When a breaker trips, its contacts must open even if the handle is held. This small pawl makes that possible: it passes the handle's push to the contact rocker while it is propped, and folds when the prop goes.

It hangs on a 1.5 mm pin in the rocker. A 1.2 mm wire link pushes it 4.9 mm below the pin with 14 N, along a line that passes 0.8 mm from the pin's axis. The prop is the upright end face of a trip lever, directly below the pin, with its top edge 6.7 mm down. The lever drops to let go, and should need to move only about 1 mm.

Freed, the pawl swings 48°. A 3.3 mm boss on the lever then comes to about 2.7 mm from the line between pin and link. Between rocker and link there is 3.6 mm of width.

The breaker may stay closed for years, warm inside. Quantity: 1,000,000 a year.

The load never rests while the breaker is closed, so creep decides the material. PPS with 40% glass creeps little when warm, and can be moulded to this size in one shot.

The link's line passes close to the pin, so the prop feels only 14 × 0.8 / 7 = 1.6 N. The nose overlaps the prop by 0.8 mm: enough to hold, and within the 1 mm the lever should move.

The pawl is 3 mm thick, which fits the 3.6 mm space. The link's hole then bears about 14 / (1.2 × 3) = 4 MPa. Both holes have 0.1 mm of play so that the pawl swings freely, and sit in bosses 3.3 mm across.

Between the bosses, on the side towards the lever's boss, the waist reaches only 0.9 mm from the centre line. That and half the lever's boss make 0.9 + 1.65 = 2.55 mm, which passes within 2.7 mm. A waist as wide as the bosses would need 3.3 mm and would strike.

CAD program (CadQuery, mm):

```python
"""Pawl. Its waist clears the boss on the trip lever when it has swung free."""

import math

import cadquery as cq

slope = 0.6
pawl_pin_d = 1.5
link_d = 1.2
pawl_l = 6.7
latch_depth = 0.8
eye = (0.1, -4.9)
pin_play = 0.1

nose = -pawl_l - latch_depth

# Each part narrows upwards by the mould's draft.
pivot_boss = cq.Workplane("XY").circle(3.3 / 2).extrude(3, taper=slope)
eye_boss = cq.Workplane("XY").moveTo(*eye).circle(3.3 / 2).extrude(3, taper=slope)

waist = (
    cq.Workplane("XY")
    .transformed(
        offset=(eye[0] / 2, eye[1] / 2, 0),
        rotate=(0, 0, math.degrees(math.atan2(eye[1], eye[0]))),
    )
    .rect(math.hypot(*eye), 1.8)
    .extrude(3, taper=slope)
)

latch = (
    cq.Workplane("XY")
    .polyline([(0.08, 0), (0.08, nose), (1.5, nose + 0.2), (1.5, 0)])
    .close()
    .extrude(3, taper=slope)
)

result = (
    pivot_boss.union(waist)
    .union(eye_boss)
    .union(latch)
    .moveTo(0, 0)
    .circle((pawl_pin_d + pin_play) / 2)
    .cutThruAll()
    .moveTo(*eye)
    .circle((link_d + pin_play) / 2)
    .cutThruAll()
)
```
